- Holds the left drive gearmotor against turning, inside the sealed motor housing of a pool cleaner.
- Datum: the motor's axis; x forward, z up, in mm. Outboard is along the shaft from the motor's front face.
- Motor: 38 in diameter, with a 12 mm spigot on its front face. The housing itself centres the spigot. Three M3 holes lie on a 28 mm circle: one straight below the axis, two above it at 30 degrees from level.
- Housing: two screw bosses, tops at z -21.8, at x -28.2 and -48.2, both 12 inboard of the motor's face. They take 3.9 mm screws from above.
- Room outboard of the face: 4 mm, screw heads included.
- Peak motor torque is 1.9 N m, both ways.
- Dry air with a desiccant. 30,000 a year.

Since the housing already centres the motor, this piece only has to stop it from turning. The spigot hole is 12.2 mm, loose enough not to fight that fit. With the spigot as pivot, the nearer screw alone would see 1.9 N m / 28 mm = 68 N, so 1.5 mm steel is ample. In a dry housing, galvanised sheet needs no more protection.

It is an L, stamped and bent once with a 1.5 mm inside radius. The upright lies on the motor's face and has three 3.4 mm holes for its screws. The foot turns in under the motor, where only 1.3 mm is left, too little for a screw's head. So the foot runs on behind the motor to 73 mm in all, and both housing screws stand there, open to a driver from above. The upright slopes down over that end to a low edge, which still stiffens the foot.

The part in FreeCAD (millimetres):

```python
"""Left motor bracket. Takes the gearmotor's torque.

Drawn in the robot's coordinates: the motor's axis is at x = -31.8, z = 106.8, its front face at y = 106, and y points outboard."""

from math import cos, radians, sin

import FreeCAD as App
import Part
from FreeCAD import Vector

X, Y, Z = Vector(1, 0, 0), Vector(0, 1, 0), Vector(0, 0, 1)
SCREW = dict(clear=4.4)  # thread-forming pan heads, A4
AXLE_Z = 75
AXLE = (0, AXLE_Z)
MODULE = 2
RING_TEETH = 60
PINION_TEETH = 15
PINION_ANGLE = 135
SPIGOT_D = 12
GEARMOTOR_Y = (20, 106)
GEARMOTOR_PCD = 28
BRACKET_T, BRACKET_R, BRACKET_Z, BRACKET_X, BRACKET_LEG = 1.5, 1.5, 85, (-88, -15), 20


def polar(r, degrees_, centre=(0, 0)):
    return centre[0] + r * cos(radians(degrees_)), centre[1] + r * sin(radians(degrees_))


def prism(points, way):
    return Part.Face(Part.makePolygon(points + points[:1])).extrude(way)


def along_x(corners, x0, x1):
    return prism([Vector(x0, y, z) for y, z in corners], X * (x1 - x0))


def along_y(corners, y0, y1):
    return prism([Vector(x, y0, z) for x, z in corners], Y * (y1 - y0))


def rod(at, axis, d, length):
    return Part.makeCylinder(d / 2, length, at, axis)


def clearances(fixes, through, size=SCREW):
    return [rod(at - way, way, size["clear"], through + 2) for at, way in fixes]


DRIVE_AXLE = polar(MODULE * (RING_TEETH - PINION_TEETH) / 2, PINION_ANGLE, AXLE)


def upright(points, z, way):
    return [(Vector(x, y, z), Z * way) for x, y in points]


BRACKET_FIXES = upright([(x, GEARMOTOR_Y[1] - 12) for x in (-60, -80)], BRACKET_Z + BRACKET_T, -1)
GEARMOTOR_HOLES = [polar(GEARMOTOR_PCD / 2, a) for a in (90, 210, 330)]
GEARMOTOR_FIXES = [(Vector(DRIVE_AXLE[0] + u, GEARMOTOR_Y[1] + BRACKET_T, DRIVE_AXLE[1] - v), Y * -1) for u, v in GEARMOTOR_HOLES]
BRACKET_TOP, BRACKET_TAIL = DRIVE_AXLE[1] + 14, 14


def bracket_web():
    """The upright part's corners above the bend, in (x, z)."""
    x0, x1 = BRACKET_X
    return [(x1, BRACKET_TOP), (DRIVE_AXLE[0] - 20, BRACKET_TOP), (x0, BRACKET_Z + BRACKET_TAIL)]


def bend(shape, y, z, radius):
    """Rounds the edge along x through (y, z)."""
    middle = Vector(sum(BRACKET_X) / 2, y, z)
    return shape.makeFillet(radius, [e for e in shape.Edges if e.CenterOfMass.distanceToPoint(middle) < 0.01])


(x0, x1), face, outer = BRACKET_X, GEARMOTOR_Y[1], BRACKET_R + BRACKET_T
back, top = face + BRACKET_T, BRACKET_Z + BRACKET_T
section = [(face - BRACKET_LEG, BRACKET_Z), (back, BRACKET_Z), (back, 140), (face, 140), (face, top), (face - BRACKET_LEG, top)]
bracket = along_x(section, x0, x1)
bracket = bend(bracket, face, top, BRACKET_R)
bracket = bend(bracket, back, BRACKET_Z, outer)

web = along_y([(x0, 80), (x1, 80), *bracket_web()], 60, 120)
# the three corners above the bend
corners = [e for e in web.Edges if e.BoundBox.YLength > 59 and e.CenterOfMass.z > BRACKET_Z]
bracket = bracket.common(web.makeFillet(4, corners))

spigot = rod(Vector(DRIVE_AXLE[0], face - 1, DRIVE_AXLE[1]), Y, SPIGOT_D + 0.2, 4)
holes = [spigot, *clearances(BRACKET_FIXES, BRACKET_T), *clearances(GEARMOTOR_FIXES, BRACKET_T, dict(clear=3.4))]

result = bracket.cut(holes).removeSplitter()
Part.show(result)
```
